Make a rod that ties together the two yokes of an air-driven pump, so that they move as one; there are two per pump, 2,000 a year. Counted from the pump's middle, the yokes' inner faces stand 163 mm away on either side, each with a 6.6 mm screw hole on the rod's axis, and the rod slides in dry bushes of 12 mm bore from 127 to 137 mm on both sides, inside a guard of 13 mm bore. With full air on a stop the yokes press on its ends with 1,325 N, and the air around it may carry traces of acid fume.

The rod is only pushed, so its end faces carry the load and the screws merely hold it in place. It is 326 mm long, cut from bright 304 bar, faced and tapped M6 at both ends, then ground centreless to 11.9 mm. That gives 0.1 mm of play in the bushes along its whole length.

Buckling does not set the diameter: as a pin-ended strut the rod bears about 17 kN. An 8 mm rod would also hold, at over 3 kN, but would leave only 1 mm of wall round an M6 thread and hardly any face outside the 6.6 mm hole. At 11.9 mm the wall is 3 mm, and the end face carries 1,325 N on 59 mm², or 22 MPa.

The threads are 14 mm deep. Edges are chamfered 0.5 mm, so the rod enters soft bushes without cutting them.

CAD program (FreeCAD, mm):

```python
"""Link rod."""

import FreeCAD as App
import Part
from FreeCAD import Vector

RUN = 0.1
EDGE = 0.5
YOKE_AT = 163
LINK_D = 12
LINK_SCREW = 6
LINK_THREAD = 14
SIDES = (1, -1)


def rod(d, z0, z1):
    """A round boss, or a hole, from z0 to z1."""
    return Part.makeCylinder(d / 2, abs(z1 - z0), Vector(0, 0, min(z0, z1)))


link = rod(LINK_D - RUN, -YOKE_AT, YOKE_AT)
link = link.makeChamfer(EDGE, [e for e in link.Edges if isinstance(e.Curve, Part.Circle)])
for s in SIDES:
    link = link.cut(rod(LINK_SCREW, s * (YOKE_AT - LINK_THREAD), s * YOKE_AT))

result = link
Part.show(result)
```
